Cover tape runs from its roll to the sealer of a taping machine over three free-turning rollers. Each roller stands well out from an upright plate, and needs a rod to hold it there. All three rods are alike: 180 a year.

Distances are from the plate's front face.

- Plate: aluminium, 10 mm thick, with an M5 thread right through. Another plate may lie against its back, so nothing may stand out there.
- Roller: 10 mm diameter, turning on a bought shoulder screw with a 5 × 40 mm shoulder and an M4 thread 8 mm long. The shoulder must begin at 72 mm and be in line with the rod.
- Tape pull: about 1.2 N. With the tape turning right back, the roller carries 2.4 N, at most 101 mm from the plate.
- Dry indoor air, no oil.

What is asked is a straight cantilever with a thread at each end. I turn it from 10 mm aluminium bar, so that both threads share one axis and the roller stands square to the plate.

At the plate the rod ends in an M5 stud 9 mm long, 1 mm short of the plate's back. A relief of 3.9 mm behind the thread lets the 10 mm shoulder seat flat on the plate, and this shoulder keeps the rod square to it.

The other end face lies at 72 mm and is the seat for the shoulder screw. Its M4 thread is 9.4 mm deep for the screw's 8 mm, so the screw tightens on its shoulder and not on the bottom of the thread. The rim there has a 0.5 mm chamfer.

The load is small. At the root it makes 2.4 N × 101 mm = 242 N mm. Even if the relief alone took this, with a section modulus of 5.8 mm³, the stress would be 42 MPa, far below what 6061-T6 bears.

The part in build123d (millimetres):

```python
"""Upper idler rod."""

import functools
from build123d import *

HIGH = (Align.CENTER, Align.CENTER, Align.MAX)
PITCH = {2.5: 0.45, 3: 0.5, 4: 0.7, 5: 0.8, 6: 1, 8: 1.25, 10: 1.5, 16: 2}
GUIDE_D = 10
IDLER_LENGTH, IDLER_STUD = 72, (5, 9)
IDLER_AXLE_THREAD = (4, 8)


def drill(places, d, depth, start=0):
    """Holes that go down from each place."""
    with Locations(*places), Locations((0, 0, -start)):
        Cylinder(d / 2, depth, align=HIGH, mode=Mode.SUBTRACT)


def turned(*outline, mode=Mode.ADD):
    """Revolves an outline of (diameter, z) about z."""
    with BuildSketch(Plane.XZ) as half:
        Polygon(*[(d / 2, z) for d, z in outline], align=None)
    revolve(half.sketch, Axis.Z, mode=mode)


@functools.cache
def make_idler_rod():
    stud, length = IDLER_STUD
    with BuildPart() as rod:
        turned((0, -length), (stud - 1, -length), (stud, 0.5 - length), (stud, -1.5), (3.9, -1.5), (3.9, 0), (GUIDE_D, 0), (GUIDE_D, IDLER_LENGTH - 0.5), (GUIDE_D - 1, IDLER_LENGTH), (0, IDLER_LENGTH))
        d, reach = IDLER_AXLE_THREAD
        drill([(0, 0, IDLER_LENGTH)], d, reach + 2 * PITCH[d])
        drill([(0, 0, IDLER_LENGTH)], d - PITCH[d], reach + 4 * PITCH[d])
    return rod.part


result = make_idler_rod()
```
